A cable pulley in the palm of a prosthetic hand needs a fixed axle on the frame. The frame is aluminium, 2.5 mm thick there, with a 3.5 mm hole chamfered by 0.3 mm on the far side; the pulley runs on a PTFE-lined bush of 4 mm bore and 3 mm length, needs about 0.25 mm of end play and may not slip off. Its cable turns back on itself 2 mm above the frame's face, pulling with 430 N in the hardest grip and about 720 N in a rare overload. Sweat can reach it, about 5 mm of height is free above the face, and 20 are needed each year.

The load hangs 2 mm out from a thin plate, so bending at the face decides. A shank of 3.48 mm sees 430 N x 2 mm / 4.14 mm³ = 208 MPa. In the overload it sees about 350 MPa, just at the yield of lightly drawn 304. A threaded M3 end, with a core of about 2.4 mm, would see some 640 MPa already in the hard grip.

So the stud is riveted. It is turned in one chucking, and the shank's end is set orbitally into the hole's chamfer, flush with the frame. Stainless 304 is ductile enough for that and stands sweat.

Above the frame, a journal of 3.97 mm forms a shoulder that bears on the face. It is 3.25 mm long: 3 mm of bush and 0.25 mm of end play. A head of 6.5 x 0.4 mm keeps the pulley on. The whole stands 3.65 mm above the frame.

The part in CadQuery (millimetres):

```python
"""Idler stud, drawn as riveted into the frame. It is turned with a straight shank about 2.6 long, which fills the hole and its chamfer when set."""

import cadquery as cq

LEAD_IN = 0.3
FRAME_Y, FLOOR_Y = (-5, 3), -2.5
PULLEY_BUSH = (4, 5.5, 3)
STUD_HOLE, STUD_HEAD, PULLEY_GAP = 3.5, (6.5, 0.4), 0.2  # the hardest grip bends a stud's shank with 210 MPa
STUD_D, STUD_JOURNAL = STUD_HOLE - 0.02, (PULLEY_BUSH[0] - 0.03, PULLEY_GAP + PULLEY_BUSH[2] + 0.05)

lead = 0.2
plate = FLOOR_Y - FRAME_Y[0]

head = STUD_HOLE / 2 + LEAD_IN

shank_r, journal_r, head_r = STUD_D / 2, STUD_JOURNAL[0] / 2, STUD_HEAD[0] / 2
journal_top = STUD_JOURNAL[1]
top = journal_top + STUD_HEAD[1]

# Outline in (r, z); z = 0 under the shoulder.
profile = [
    (0, -plate),
    (head, -plate),
    (shank_r, head - shank_r - plate),
    (shank_r, 0),
    (journal_r, 0),
    (journal_r, journal_top),
    (head_r, journal_top),
    (head_r, top - lead),
    (head_r - lead, top),
    (0, top),
]

result = cq.Workplane("XZ").polyline(profile).close().revolve(360, (0, 0, 0), (0, 1, 0))
```
